Background: in a telegraph relay, a thread wound on a small spool stretches the return spring. This piece is the operator's grip on that spool and one of its two bearings. Datum: the outer face of the bracket's right cheek, with distances outward.
- Cheek: 1.9 mm thick, with a 5.2 mm eye, 27 mm above the deck.
- Spool: its end face, 7.8 mm across, lies at −1.9 mm, against the cheek, and the piece must clamp it.
- Shaft: M3, through the spool, ending at 8.3 mm; its last 5.6 mm is threaded. The piece must turn with it in both directions.
- A wave washer, 5.2 × 8 mm, sits on the cheek. Held at 0.6 mm it presses with about 15 N, and this friction keeps the setting.
- Thread pull: up to 0.83 N at a radius of 3.1 mm. A careless push: 50 N inward.
- 1,000 a year.

Grip, bearing and clamp can be one turned piece, in C360 brass, nickelled for the fingers.

A 5.0 mm journal runs in the 5.2 mm eye. It is 2.5 mm long: 1.9 mm of cheek plus 0.6 mm for the washer. When the shaft is screwed home, the journal's end clamps the spool, and its length alone fixes how far the washer is squeezed. The washer nips the cheek against the spool, so both faces of the cheek rub. The friction is then about 2 × 15 N × 0.2 × 3.3 mm = 20 N mm, against 2.6 N mm from the thread.

An 8 mm hub backs the washer and carries the 25 mm knurled disc 3.8 mm clear of the cheek. The M3 thread is cut only in the 4.5 mm disc; hub and journal are bored 3.4 mm to clear the shaft.

Turned the wrong way, the wheel could unscrew, so the hub has a radial M2 hole for a set screw. A 50 N push puts about 8 MPa on the journal's chamfered end.

The model, in OpenSCAD:

```openscad
// Tension wheel. z = 0 is the hub's inner face, 0.6 mm outward of the cheek's outer face; z points outward.

$fn = 96;

EDGE = 0.3;
CHEEK_T = 1.9;
CHEEK_HOLE = 5.2;
SHAFT_D = 3;
HUB_BORE = 3.4;
WHEEL_D = 25;
WHEEL_T = 4.5;
WHEEL_HUB_D = 8;
WHEEL_HUB_L = 3.2;
LOCK_THREAD = 2;
WAVE_GAP = 0.6;                     // a wave washer nips the right cheek against the spool; the journal's length sets its force
JOURNAL_D = CHEEK_HOLE - 0.2;
JOURNAL_L = CHEEK_T + WAVE_GAP;

eps = 0.01;

// A round step along z.
module rod(d, start, end) {
    translate([0, 0, start])
        cylinder(d = d, h = end - start);
}

// A disc on a hub that stands on z = 0.
module thumb_wheel(d, thickness, hub_d, hub_l, bore) {
    difference() {
        union() {
            hull() {
                rod(d - 2 * EDGE, hub_l, hub_l + thickness);
                rod(d, hub_l + EDGE, hub_l + thickness - EDGE);
            }
            rod(hub_d, 0, hub_l + eps);
        }
        rod(bore, -eps, hub_l + thickness + eps);
    }
}

module journal() {
    hull() {
        rod(JOURNAL_D - 2 * EDGE, -JOURNAL_L, 0);
        rod(JOURNAL_D, -JOURNAL_L + EDGE, eps);
    }
}

module lock_hole() {
    translate([0, 0, WHEEL_HUB_L / 2])
        rotate([0, 90, 0])
            cylinder(d = LOCK_THREAD, h = WHEEL_HUB_D);
}

module wheel() {
    difference() {
        union() {
            thumb_wheel(WHEEL_D, WHEEL_T, WHEEL_HUB_D, WHEEL_HUB_L, SHAFT_D);
            journal();
        }
        rod(HUB_BORE, -JOURNAL_L - eps, WHEEL_HUB_L);
        lock_hole();
    }
}

wheel();
```
